Everything on a soldering head rides on this plate, which moves up and down on four guide blocks. From the middle of the blocks, as (up, across) in mm, these meet it:
- at its back, the blocks at (±35, ±44), each with four M3 threads at ±7.5 and ±10 round its middle, and the screw's nut housing, M4 at (±8, ±18);
- at its front, the spindle housing, M5 at (−67 and −43, ±21) with 6 mm dowels at (−55, ±10), power terminals, M5 at (−115, ±31.5), a sensor box, M3 at (25, ±20), and lead clips, M4 at (56, ±19);
- on one long edge a sensor flag, M3 at −2 and 10 up, and on the other an amplifier, M3 at −162 and −118 up.

In a crash the tip, 57 mm ahead of the blocks, can be pushed up with 1,080 N. The plate may reach 110 mm up; 40 a year.

The plate must be light, since the motor lifts it, and flat, since four blocks share it. I mill it from 6061 aluminium, 241 × 122 × 10 mm.

The screws set the thickness: 5 mm to sink their heads and 5 mm under them to clamp. The crash would do with less. It bends the plate with 1,080 × 57 = 61.6 N m where the spindle housing meets the lower blocks. The holes there leave about 86 mm of width, so the stress is 61,600 / (86 × 10² / 6) = 43 MPa, far below yield.

The spindle housing covers some of the block screws, so all block and nut screws sink 5 mm into counterbores. Two reamed dowel holes let the housing return to its place after service.

The lower end runs down to −176 mm because terminals and amplifier hang there; the upper end stops at 65 mm, just past the lead clips. Ten millimetres also leaves metal round the M3 threads in the edges.

CAD program (CadQuery, mm):

```python
"""Z slide plate."""

import cadquery as cq


def both(size, middle=0):
    return (middle - size, middle + size)


def grid(firsts, seconds):
    return [(a, b) for a in firsts for b in seconds]


PITCH = {3: 0.5, 4: 0.7, 5: 0.8, 6: 1, 8: 1.25, 24: 3}
CLEAR = {3: 3.4, 4: 4.5, 5: 5.5, 6: 6.6, 8: 9}
COUNTERBORE = {3: 6.5, 4: 8, 5: 9.5, 6: 11, 8: 14}
LEAD_IN, DOWEL_FIT = 0.5, 0.02  # a dowel's tight hole is reamed that much under size, its free one that much over
FLAG_SCREWS = both(6)
Z_MID = 1080
Z_GAUGE = both(44)
Z_BLOCKS, Z_BLOCK_HOLES = grid(both(35), Z_GAUGE), grid(both(7.5), both(10))
Z_HOUSING_SCREWS = grid(both(8), both(18))
Z_FLAG_X = 4  # the flag's middle, so far above the blocks'; the fixed sensors that it trips then have their screws between those of the guide rail
SLIDE_PLATE_W, SLIDE_PLATE_T, SLIDE_PLATE_TOP = 122, 10, 65
CHEEK_ZS = (904, 1075)
SPINDLE_BOLTS = grid(both(21), (1013, 1037))
SPINDLE_PINS = grid(both(10), (1025,))
TERMINAL_X = 31.5
TERMINAL_Z = 965
CLIP_Z = 1136
CLIP_REACH = 12.5
HUB_Z = 1105
HUB_SCREWS = both(20)
AMPLIFIER_Z = 940
AMPLIFIER_SCREWS = both(22)


def moved(points, by):
    return [(a + by[0], b + by[1]) for a, b in points]


def each(middles, points):
    return [p for middle in middles for p in moved(points, middle)]


def blind_tap(m, depth):
    """Sizes for cboreHole: a thread to that depth, drilled three pitches deeper."""
    return round(m - PITCH[m], 1), m, depth, depth + 3 * PITCH[m]


def on_slide(points):
    return [(z - Z_MID, -x) for x, z in points]


TERMINALS = grid(both(TERMINAL_X), (TERMINAL_Z,))
CLIP_SCREWS = grid(both(TERMINAL_X - CLIP_REACH), (CLIP_Z,))
PIN_HOLE = 6 - DOWEL_FIT

bottom = CHEEK_ZS[0] - Z_MID
plate = cq.Workplane("XY", origin=(bottom, 0, 0)).box(
    SLIDE_PLATE_TOP - bottom, SLIDE_PLATE_W, SLIDE_PLATE_T, centered=(False, True, False)
)

# Holes through the plate, from its top
plate = (
    plate.copyWorkplane(cq.Workplane("XY", origin=(0, 0, SLIDE_PLATE_T)))
    .pushPoints(each(Z_BLOCKS, Z_BLOCK_HOLES))
    .cboreHole(CLEAR[3], COUNTERBORE[3], 5)
    .pushPoints(Z_HOUSING_SCREWS)
    .cboreHole(CLEAR[4], COUNTERBORE[4], 5)
    .pushPoints(on_slide(SPINDLE_BOLTS + TERMINALS))
    .hole(5)
    .pushPoints(on_slide(grid(HUB_SCREWS, (HUB_Z,))))
    .hole(3)
    .pushPoints(on_slide(CLIP_SCREWS))
    .hole(4)
    # Reamed H7, with a lead-in
    .pushPoints(on_slide(SPINDLE_PINS))
    .cskHole(PIN_HOLE, PIN_HOLE + 2 * LEAD_IN, 90)
)

# Threads in the long edges: the flag's, then the amplifier's
plate = (
    plate.copyWorkplane(cq.Workplane("ZX", origin=(Z_FLAG_X, SLIDE_PLATE_W / 2, SLIDE_PLATE_T / 2)))
    .pushPoints(grid((0,), FLAG_SCREWS))
    .cboreHole(*blind_tap(3, 8))
    .copyWorkplane(cq.Workplane("XZ", origin=(AMPLIFIER_Z - Z_MID, -SLIDE_PLATE_W / 2, SLIDE_PLATE_T / 2)))
    .pushPoints(grid(AMPLIFIER_SCREWS, (0,)))
    .cboreHole(*blind_tap(3, 8))
)

result = plate
```
